From the L1 main bar of a 400 V switchboard, a link leads up to the head of a vertical bar that feeds a stack of drawers with at most 312 A, and it must survive 50 kA for 1 s with a peak of 105 kA. Taking the main bar's front face and its 13.5 mm hole as datum, the vertical bar's rear face lies 89 mm forward, with 11 mm holes 223 and 253 mm up and its top at 270 mm; in between, 115 mm up, an insulating comb 20 mm thick steadies the link in a notch that lies 38 to 58 mm forward. The links of the other phases stand beside it every 60 mm, at least 8 mm of air is needed between them, and 400 pieces are made a year.

A second of fault current sets the section, since 312 A is little. The bar is drawn copper, 38.1 x 9.5 mm: 50,000 / 363 = 138 A/mm², which warms it by roughly 125 K. At a pitch of 60 mm this width leaves 22 mm of air between phases.

The main bar, comb and vertical bar lie in three planes, so the link is bent four times by 45 degrees, in steps of 46 and 34 mm. Between the steps it runs straight for about 50 mm, and there the 20 mm comb holds it.

The peak force is 0.173 x 105² / 60 = 31.8 N/mm, across the stiff width. From the main bar to the comb that makes 31.8 x 115² / 8 / 2,304 = 23 MPa.

Below, one M12 bolt fits the width; above, two M10 bolts stand one over the other. The link is bare copper; the main bar is tinned, and the vertical bar tinned or nickel-plated.

CAD program (CadQuery, mm):

```python
"""Bus link L1. From the main bus to the head of a vertical bar.
x runs from the link's middle, y to the rear and z up from the floor: the main bar's front face lies at y = 500, its hole at z = 1840."""

import math
import cadquery as cq

DEPTH = 580
POST_D = 50
REAR_RAIL_Y = DEPTH - POST_D
BAR_W = 50.8
RISER_W = 60.325
RISER_T = 9.525
LINK_W = 38.1
BAR_BEND = 14
BUS_ZS = (1840, 1715, 1590)  # L1, L2, L3
BUS_Y = 500  # the main bars' front faces
JOGGLE_CLEAR = 44
BAR_HOLE = 13.5
RISER_Y = REAR_RAIL_Y - 76  # the link's rear face at the comb
DROP_Y = 360
DROP_TOP = 2110
NUT_PLATE_L = 64
LINK_BOLTS = ((0, 15), (0, -15))
LINK_JOINT_Z = DROP_TOP - NUT_PLATE_L / 2
LINK_BOLT_ZS = [LINK_JOINT_Z + z for _, z in LINK_BOLTS]


def joggle(phase, side):
    """(y, z) points that lead a bar from its plane at the comb onto the main bar of a phase; side -1 from below, 1 from above."""
    z = BUS_ZS[phase]
    return [(RISER_Y, z + side * (JOGGLE_CLEAR + BUS_Y - RISER_Y)), (BUS_Y, z + side * JOGGLE_CLEAR), (BUS_Y, z - side * RISER_W / 2)]


def link_corners(phase):
    back, knee = DROP_Y + BAR_W + RISER_T, DROP_TOP - 80
    return [*joggle(phase, 1)[::-1], (RISER_Y, knee - (RISER_Y - back)), (back, knee), (back, DROP_TOP)]


phase = 0

corners = link_corners(phase)
back = corners[-1][0]

# One face follows the corners, the metal lies to their left; every bend is 45 degrees
bends = corners[1:-1]
left_bends = [(y - RISER_T, z - RISER_T * math.tan(math.pi / 8)) for y, z in bends]
left_face = [
    (corners[0][0] - RISER_T, corners[0][1]),
    *left_bends,
    (corners[-1][0] - RISER_T, corners[-1][1]),
]
link = (
    cq.Workplane("YZ")
    .polyline(corners + left_face[::-1])
    .close()
    .extrude(LINK_W / 2, both=True)
)

# The bends turn left and right by turns
outside = bends[::2] + left_bends[1::2]
inside = left_bends[::2] + bends[1::2]
for points, radius in ((outside, BAR_BEND + RISER_T), (inside, BAR_BEND)):
    for y, z in points:
        link = link.edges("|X").edges(cq.selectors.NearestToPointSelector((0, y, z))).fillet(radius)

link_holes = (
    cq.Workplane("XZ", origin=(0, back, 0))
    .pushPoints([(0, z) for z in LINK_BOLT_ZS])
    .circle(11 / 2)
    .extrude(RISER_T)
)
bar_hole = (
    cq.Workplane("XZ", origin=(0, BUS_Y, BUS_ZS[phase]))
    .circle(BAR_HOLE / 2)
    .extrude(RISER_T)
)

result = link.cut(link_holes).cut(bar_hole)
```
